A wheel bearing, 24 mm outside, sits flush in the open end of a round holder and needs something to stop it working out. Use the holder's end face and the wheel axis as datum.

The holder is 31 mm across, with an ear on each side of 4.4 mm radius. Each ear has an M3 thread, 16.3 mm from the axis, 4 mm long. The wheel's drive hexagon, 17 mm across flats, turns in the middle, starting 0.6 mm outboard. The turning wheel's own face is 2.8 mm outboard and covers the ears, so nothing may touch it. When the wheel is knocked, the bearing's outer ring pushes out with up to 60 N. Fine dry dust gets everywhere. Each rover has six wheels, so thirty a year.

Only 2.8 mm separates the holder from the turning wheel. A flat cap 2.2 mm thick leaves 0.6 mm of air, and the two M3 screws must be countersunk: their heads take 1.9 mm of the thickness.

The hole is a compromise between two neighbours. The hexagon's corners are 19.6 mm across and the bearing is 24. At 21 mm the hole clears the corners by 0.7 mm and still covers 1.5 mm of the outer ring all round. The outline follows the holder and its ears, so no edge sticks out.

60 N is 30 N a screw, little for M3 or for nylon. I sinter the cap in PA12: no tooling, and thirty small flat pieces fill gaps in a powder build.

The model, in CadQuery:

```python
"""Bearing cap."""

import cadquery as cq

CUP_D = 31
CAP_T, CAP_BORE, CAP_SCREW_X, CAP_EAR = 2.2, 21, 16.3, 4.4


def countersunk_hole(part, points, d):
    """For an ISO 10642 screw of thread d."""
    hole = {3: 3.4, 4: 4.5}[d]
    return (
        part.faces(">Y")
        .workplane(origin=(0, CAP_T, 0))
        .pushPoints(points)
        .cskHole(hole, 2.24 * d, 90)
    )


def cup_nose(length):
    """Round with two ears."""
    ears = (
        cq.Workplane("ZX")
        .slot2D(2 * CAP_SCREW_X + 2 * CAP_EAR, 2 * CAP_EAR, 90)
        .extrude(length)
    )
    return cq.Workplane("ZX").circle(CUP_D / 2).extrude(length).union(ears)


def make_bearing_cap():  # keeps the wheel's bearing in the cup
    part = (
        cup_nose(CAP_T)
        .faces(">Y")
        .workplane(origin=(0, CAP_T, 0))
        .hole(CAP_BORE)
    )
    return countersunk_hole(part, [(-CAP_SCREW_X, 0), (CAP_SCREW_X, 0)], 3)


result = make_bearing_cap()
```
